Three small servo motors drive belts at the rear of a robot's forearm. Each needs a bracket; 900 a year.

- Motor: 60 mm square, with a Ø50 × 3 mm pilot and a 6 mm flange with four M4 clearance holes on Ø70. Peak torque is 1.9 N·m.
- Datum: the motor's axis, 54 or 55 mm from the forearm's axis and parallel to it.
- Supports: two Ø20 aluminium spacers with M5 screws, 39 mm either side of the datum, square to the line between the two axes.
- The belt runs 8 mm from the bracket's face on the spacers' side. It is tensioned by moving the motor outward, over about 3 mm.
- Room: everything stays between 20 and 92.5 mm from the forearm's axis.
- The motor's heat should flow into the spacers.

A flat plate carries the motor and leads its heat away, so I use 8 mm 6061, laser-cut and then finished on the mill.

The laser leaves a Ø48 hole, which is bored to Ø50 for the motor's pilot. Four M4 threads go right through on Ø70, so the motor screws in from its own side without nuts.

Two slots, 5.8 mm wide with 3 mm between their end centres, lie along the line to the forearm's axis. They let the whole motor slide to tension the belt.

The plate measures 62 × 98 mm, but only two ears, narrowing to 24 mm, reach the spacers. A full rectangle would extend √(86² + 49²) = 99 mm from the forearm's axis, beyond the 92.5 allowed. The outer corners of the body are rounded by 6 mm for the same reason.

The part in build123d (millimetres):

```python
"""Motor bracket."""

import math
from typing import NamedTuple
from build123d import *

WAYS = {"+X": (1, 0, 0), "-X": (-1, 0, 0), "+Y": (0, 1, 0), "-Y": (0, -1, 0), "+Z": (0, 0, 1), "-Z": (0, 0, -1)}
DRILL_POINT = 140
HERE = Location()


def spot(way, x=0, y=0, z=0):
    """A place on a face that looks this way."""
    return Plane((x, y, z), x_dir=(0, 1, 0) if way[1] == "X" else (1, 0, 0), z_dir=WAYS[way]).location


def up(height):
    return Pos(0, 0, height)


def turn(angle):
    return Rot(0, 0, angle)


def evenly(count, start=0):
    return [start + k * 360 / count for k in range(count)]


def circle(at, d, angles):
    return [at * turn(angle) * Pos(d / 2, 0) for angle in angles]


def spread(at, points):
    return [at * Pos(*point) for point in points]


class Drilled(NamedTuple):
    """Holes that go down from their places; a counterbore or spot face rises above them."""
    places: list
    d: float
    depth: float
    sink_d: float = 0
    sink: float = 0


class Tapped(NamedTuple):
    places: list
    d: float
    depth: float
    pitch: float
    through: bool = False


class Bored(NamedTuple):
    """A round seat that goes down from its place, with a lead-in chamfer."""
    at: Location
    d: float
    depth: float
    lead: float = 0


class Milled(NamedTuple):
    """A flat or a pocket: its floor lies at the place, and it is open for some height above."""
    at: Location
    width: float
    length: float
    r: float
    height: float


class Motor(NamedTuple):
    """An AC servo motor; its flange lies on z = 0 and its shaft points up."""
    name: str
    grams: int
    frame: float
    length: float
    flange: float
    pilot: float
    pilot_h: float
    pcd: float
    screw: int
    shaft: float
    shaft_l: float
    socket: tuple  # across, long
    sockets: tuple  # mouths for power and feedback


WRIST_MOTOR = Motor("AC servo motor 60 frame, 400 V 200 W, 0.64 N m, to 6000 rpm, with 24 V brake and absolute encoder", 1300, 60, 110, 6, 50, 3, 70, 4, 11, 25,
                    (14, 20), (spot("+Z", 36, 13, -86), spot("+Z", 36, -13, -86)))
BRACKET_T = 8
BRACKET_EAR = 39


def ears(at):
    return spread(at, [(0, side * BRACKET_EAR) for side in (1, -1)])


def outline(points, plane=Plane.XY):
    """A closed outline of (u, v); a third number rounds that corner, or chamfers it if negative."""
    area = sum(a[0] * b[1] - b[0] * a[1] for a, b in zip(points, [*points[1:], points[0]]))
    with BuildSketch(plane) as sketch:
        Polygon(*[p[:2] for p in (points if area > 0 else points[::-1])], align=None)
        for u, v, size in (p for p in points if len(p) > 2):
            corner = sketch.vertices().sort_by_distance((u, v, 0))[0]
            if size > 0:
                fillet(corner, size)
            else:
                chamfer(corner, -size)
    return sketch.sketch


def half_section(profile, at=HERE):
    return outline([(d / 2, *rest) for d, *rest in profile], Plane(at * Plane.XZ.location))


def hole_shape(cut):
    """What one hole or seat takes away, as a turned profile."""
    point = math.tan(math.radians(90 - DRILL_POINT / 2)) / 2
    if isinstance(cut, Bored):
        mouth = [(cut.d + 2 * cut.lead, 0), (cut.d, -cut.lead)] if cut.lead else [(cut.d, 0)]
        return [(0, 0), *mouth, (cut.d, -cut.depth), (0, -cut.depth)]
    if isinstance(cut, Drilled):
        mouth = [(0, cut.sink), (cut.sink_d, cut.sink), (cut.sink_d, 0)] if cut.sink else [(0, 0)]
        return [*mouth, (cut.d, 0), (cut.d, -cut.depth), (0, -cut.depth)]
    if isinstance(cut, Tapped) and cut.through:
        return [(0, 0), (cut.d, 0), (cut.d, -cut.depth), (0, -cut.depth)]
    pilot, deeper = pilot_hole(cut)
    return [(0, 0), (cut.d, 0), (cut.d, -cut.depth), (pilot, -cut.depth), (pilot, -deeper), (0, -deeper - point * pilot)]


def pilot_hole(cut):
    """Diameter and depth of the drilled hole under a tap or reamer."""
    return (cut.d - cut.pitch, cut.depth + 2 * cut.pitch) if isinstance(cut, Tapped) else (round(cut.d - 0.2, 1), cut.depth + 1)


def machine(*cuts):
    """Cuts holes, seats and flats into the part that is being built."""
    for cut in cuts:
        if isinstance(cut, Milled):
            with BuildSketch(Plane(cut.at)) as floor:
                if 2 * cut.r == cut.width == cut.length:
                    Circle(cut.r)
                else:
                    RectangleRounded(cut.width, cut.length, cut.r)
            extrude(floor.sketch, cut.height, mode=Mode.SUBTRACT)
        else:
            tool = Solid.revolve(half_section(hole_shape(cut)).face(), 360, Axis.Z)
            with Locations(*([cut.at] if isinstance(cut, Bored) else cut.places)):
                add(tool, mode=Mode.SUBTRACT)


BRACKET = [(-31, -30, 4), (-18, -30, 4), (-12, -49, 6), (12, -49, 6), (18, -30, 4), (31, -30, 6)]
BRACKET_CUTS = {"pilot": Bored(up(BRACKET_T), WRIST_MOTOR.pilot, BRACKET_T, 0.4),
                "screws": Tapped(circle(up(BRACKET_T), WRIST_MOTOR.pcd, evenly(4, 45)), 4, BRACKET_T, 0.7, True)}


def motor_bracket_blank():
    with BuildPart() as bracket:
        with BuildSketch():
            add(outline([*BRACKET, *((x, -y, r) for x, y, r in BRACKET[::-1])]))
            Circle(WRIST_MOTOR.pilot / 2 - 1, mode=Mode.SUBTRACT)
            with Locations(*ears(HERE)):
                SlotCenterToCenter(3, 5.8, mode=Mode.SUBTRACT)
        extrude(amount=BRACKET_T)
    return bracket.part


with BuildPart() as bracket:
    add(motor_bracket_blank())
    machine(*BRACKET_CUTS.values())

result = bracket.part
```
